Each motor of a twin-engined foam airplane is bolted to a 4 mm plywood firewall at the front of its nacelle. The propeller pulls this firewall forward, away from the foam. A piece is needed that ties it back into the nacelle and carries two items underneath.

Distances run aft from the firewall's front face.

- Thrust: 25 N at full throttle.
- The firewall can be slotted to take the piece.
- A speed controller, 24 mm wide, 46 mm long and 11 mm high, is taped below, centred at 54 mm.
- A threaded M3 post, 5.5 mm across flats, hangs below at 26 mm; a nacelle cover is screwed to it.
- The upper side is glued to a flat foam ceiling.
- Space at the ceiling: 28.4 mm wide, 78.2 mm long from the firewall's front face.
- 4,000 a year, two per airplane.

Thrust loads the glue in shear, so what counts is area along the pull. A flat strip, 28 mm wide and 74 mm long behind the firewall, gives 2,070 mm² on the foam ceiling. At 25 N that is 0.012 MPa, low even for light foam.

I cut it by laser from 3 mm birch plywood, which bonds well to both the firewall and the foam. A tab 14 mm wide and 4 mm long fills the firewall's slot to its front face and sets the strip square before the epoxy cures.

The strip ends at 78 mm, just past the controller's rear end at 77 mm, so the tape is backed over its whole length. The post's screw comes from above. Its hole is countersunk to 6.8 mm, because a raised head would hold the strip off the ceiling.

The model, in FreeCAD:

```python
"""Motor beam."""

import FreeCAD as App
import Part
from FreeCAD import Vector

PLY = 3
M3_HOLE = 3.4
FIREWALL_Y = 198
FIREWALL = 4
ESC_HALF = 14
ESC_END = 276
BEAM_TAB = 14
COVER_POST_Y = 224
M3_SINK = 6.8  # for ISO 10642 heads

beam = Part.makeBox(2 * ESC_HALF, ESC_END - FIREWALL_Y - FIREWALL, PLY, Vector(-ESC_HALF, FIREWALL, 0))
tab = Part.makeBox(BEAM_TAB, FIREWALL, PLY, Vector(-BEAM_TAB / 2, 0, 0))
beam = beam.fuse(tab).removeSplitter()

post_y = COVER_POST_Y - FIREWALL_Y
sink_depth = (M3_SINK - M3_HOLE) / 2  # 90 degree countersink
hole = Part.makeCylinder(M3_HOLE / 2, PLY + 2, Vector(0, post_y, -1))
sink = Part.makeCone(M3_HOLE / 2, M3_SINK / 2, sink_depth, Vector(0, post_y, PLY - sink_depth))
beam = beam.cut(hole).cut(sink)

result = beam
Part.show(result)
```
